- Two of these lock three flat layers of a toy Ferris wheel together and carry the drive from its gear to its rim.
- Datum: the rim's inner face, where the key goes in.
- Layers: rim, spacer and gear, each 2.5 mm thick and touching.
- Slots: in line through all three, 6 mm long and 2.5 mm wide, with crush ribs at their ends, centred 13 mm from the wheel's axis. The long side lies across the radius.
- Beyond the gear is a fixed tower, 2.7 mm away; nothing should stand out on that side. Inside the rim there is free room for 10 mm.
- Load: 0.055 N·m on the pair when the wheel stalls.
- Pushed in by a child's hand, and it must stop at the right depth by itself.
- 20,000 a year.

At a stall each key carries 0.055 / (2 × 0.013) = 2.1 N. Over a 6 × 2.5 mm section that is 0.14 MPa, so strength doesn't choose the material. The slots do: they are 2.5 mm wide, and a laser-cut piece of 2.5 mm plywood fits them.

The shank is 7.5 mm long, the sum of the three layers, and so ends flush with the gear on the tower's side. A head 9 mm wide and 2.5 mm deep overlaps the slot by 1.5 mm at each end. It stops the key against the rim, on the side with free room.

The slots' ribs do the gripping, so the shank is a plain 6 mm wide. Its tip has 0.4 mm chamfers to find the second and third slots.

CAD program (build123d, mm):

```python
"""Hub key."""

from build123d import *

SHEET = 2.5  # basswood craft plywood; set to each batch's measured thickness
LEAD_IN = 0.4  # chamfer on the corners of tabs
KEY_W = 6
KEY_HEAD = 9  # stops the key behind the front rim


def tab(width, length=SHEET):
    """Corners of a tab that stands up from the origin, with its lead-in."""
    side, tip, neck = width / 2, width / 2 - LEAD_IN, length - LEAD_IN
    return (-side, 0), (side, 0), (side, neck), (tip, length), (-tip, length), (-side, neck)


with BuildPart() as key:
    with BuildSketch():
        Polygon(*tab(KEY_W, 3 * SHEET), align=None, rotation=-90)
        Rectangle(SHEET, KEY_HEAD, align=(Align.MAX, Align.CENTER))
    extrude(amount=SHEET)

result = key.part
```
